This is the clear window over a gauge's dial and hands. It sits in the bezel, in a bore of 55.2 mm, on a ledge that is open inside 51.6 mm. Measured from the ledge, the bezel's front edge is 2.7 mm forward, and the hands stay behind the ledge. A springy ring of 1 mm wire clamps the rim from the front with about 8 N; it bears at a radius of 27.35 mm and needs a flat surface 1.2 mm in front of the ledge. The gauge is often laid face down on a bench and wiped clean of oil. 20,000 a year are needed, clear enough to read fine lines without distortion.

Laid face down, the gauge should rest on its metal bezel and not on the window. The window's highest point is therefore 2.2 mm above the ledge, 0.5 mm behind the bezel's front edge.

Acrylic is clear and cheap to injection mould at this volume. The wall is 1.2 mm everywhere, which fills evenly and doesn't bend the view. The middle is crowned by 1 mm, which makes it stiffer than a flat disc.

The rim stays flat from a radius of 25.8 mm outward, so it lies square on the ledge and gives the wire ring its seat. It is 55 mm across, with 0.1 mm of room all round in the bore, and its edge tapers by 0.02 mm to leave the mould. The gate goes on that edge, out of sight.

The part in FreeCAD (millimetres):

```python
"""Crystal."""

import math

import FreeCAD as App
import Part
from FreeCAD import Vector

WINDOW, CRYSTAL_SEAT = 51.6, 55.2
CRYSTAL_T = 1.2
CRYSTAL_RISE = 1

rim, dome = CRYSTAL_SEAT / 2 - 0.1, WINDOW / 2
# Dome radius, and the height of its arc halfway out to the rim
radius = (dome**2 + CRYSTAL_RISE**2) / (2 * CRYSTAL_RISE)
mid_z = CRYSTAL_RISE - radius + math.sqrt(radius**2 - (dome / 2) ** 2)

inner_top = Vector(0, 0, CRYSTAL_RISE)
inner_mid = Vector(dome / 2, 0, mid_z)
inner_end = Vector(dome, 0, 0)
rim_bottom = Vector(rim, 0, 0)
rim_top = Vector(rim - 0.02, 0, CRYSTAL_T)
outer_end = Vector(dome, 0, CRYSTAL_T)
outer_mid = Vector(dome / 2, 0, mid_z + CRYSTAL_T)
outer_top = Vector(0, 0, CRYSTAL_RISE + CRYSTAL_T)

profile = Part.Wire([
    Part.Arc(inner_top, inner_mid, inner_end).toShape(),
    Part.LineSegment(inner_end, rim_bottom).toShape(),
    Part.LineSegment(rim_bottom, rim_top).toShape(),
    Part.LineSegment(rim_top, outer_end).toShape(),
    Part.Arc(outer_end, outer_mid, outer_top).toShape(),
    Part.LineSegment(outer_top, inner_top).toShape(),
])
crystal = Part.Face(profile).revolve(Vector(0, 0, 0), Vector(0, 0, 1), 360)

result = crystal
Part.show(result)
```
